- Takes 630 A from the moving copper stem of a vacuum switching tube to a flexible link, and 25 kA for 4 s.
- Datum: stem axis x = y = 0; z = 0 is the stem's lower end with the contacts open.
- Stem: 24.96 mm in diameter, with a keyway 4 mm wide on its +x side. It must not be drilled or heated, as the tube is already sealed.
- Link: foil strap 50 mm wide, end 20 mm high. It lies against a face at x = 22, centred at z = 14, with M8 screws at y = ±16.
- The clamp travels 11 mm upward with the stem, at about 1 m/s, and must not slip.
- Room: fixed metal below z = -3 and beyond x = -36; screw heads above z = 41.9, before travel. Four columns of 11 mm radius stand at x = ±32, y = ±46.
- Air inside the pole is warmer than the 40 °C outside.
- 6,000 a year.

A joint that may neither drill nor heat the stem has to grip it from outside. The clamp is a copper block with a 25 mm bore and a 2 mm slit. One M8 screw across the slit closes the 0.04 mm of play; it passes through one jaw and threads into the other, so no loose nut can fall into the pole.

The bore is 24 mm high. Less slit and keyway, it touches the stem over about 1,700 mm², which gives 630 / 1,700 = 0.4 A/mm² in the joint. The slit lies opposite the link, so the current's way to the front face stays whole.

That face is 50 mm wide, as the link is, and has two blind M8 threads. At y = ±16 they run past the bore without breaking into it.

Copper keeps resistance low in a small room, and silver keeps the contact faces from oxidising. The block is milled from bar and reamed to the stem. At the top of its travel it stays about 5 mm below the screw heads.

CAD program (FreeCAD, mm):

```python
"""Stem clamp. z = 0 is its underside, 2 mm above the stem's lower end."""

import math

import FreeCAD as App
import Part
from FreeCAD import Vector

DRILL_POINT = 140
TAP_RUN_OUT = 3
STEM_D = 25
CLAMP_X = (-28, 22)
CLAMP_H = 24
CLAMP_SLIT = 2
CLAMP_SCREW_X = -20
FOIL_W = 50
FOIL_SCREW_Y = (-16, 16)
PITCH = {3: 0.5, 4: 0.7, 5: 0.8, 6: 1, 8: 1.25, 10: 1.5, 12: 1.75, 16: 2}
CLEAR = {3: 3.4, 4: 4.5, 5: 5.5, 6: 6.6, 8: 9, 10: 11, 12: 13.5}


def half_section(*points):
    """(radius, height) points of a turned piece."""
    corners = [Vector(r, 0, z) for r, z in points]
    return Part.Face(Part.makePolygon(corners + corners[:1]))


def core_size(thread):
    return round(thread - PITCH[thread], 1)


def point_length(d, angle=DRILL_POINT):
    return d / 2 / math.tan(math.radians(angle / 2))


def blind_hole(d, depth):
    """The room that a drill leaves under z = 0."""
    section = half_section((0, 0), (d / 2, 0), (d / 2, -depth), (0, -depth - point_length(d)))
    return section.revolve(Vector(0, 0, 0), Vector(0, 0, 1), 360)


def tapped_hole(thread, depth):
    """A blind thread under z = 0, with its core drilled deeper."""
    core = blind_hole(core_size(thread), depth + TAP_RUN_OUT * PITCH[thread])
    bore = Part.makeCylinder(thread / 2, depth, Vector(0, 0, -depth))
    return core.fuse(bore).removeSplitter()


def make_stem_clamp():
    clamp = Part.makeBox(CLAMP_X[1] - CLAMP_X[0], FOIL_W, CLAMP_H, Vector(CLAMP_X[0], -FOIL_W / 2, 0))
    clamp = clamp.makeFillet(1.5, [e for e in clamp.Edges if e.BoundBox.YLength > FOIL_W / 2])
    clamp = clamp.cut(Part.makeCylinder(STEM_D / 2, CLAMP_H + 2, Vector(0, 0, -1)))
    for y in FOIL_SCREW_Y:
        hole = tapped_hole(8, 14)
        place = App.Placement(Vector(CLAMP_X[1], y, CLAMP_H / 2), App.Rotation(Vector(0, 1, 0), 90))
        clamp = clamp.cut(hole.transformed(place.toMatrix()))
    clamp = clamp.cut(Part.makeBox(-CLAMP_X[0], CLAMP_SLIT, CLAMP_H, Vector(CLAMP_X[0], -CLAMP_SLIT / 2, 0)))
    screw = Vector(CLAMP_SCREW_X, 0, CLAMP_H / 2)
    clamp = clamp.cut(Part.makeCylinder(CLEAR[8] / 2, FOIL_W, screw, Vector(0, -1, 0)))
    clamp = clamp.cut(Part.makeCylinder(4, FOIL_W, screw, Vector(0, 1, 0)))
    return clamp.removeSplitter()


result = make_stem_clamp()
Part.show(result)
```
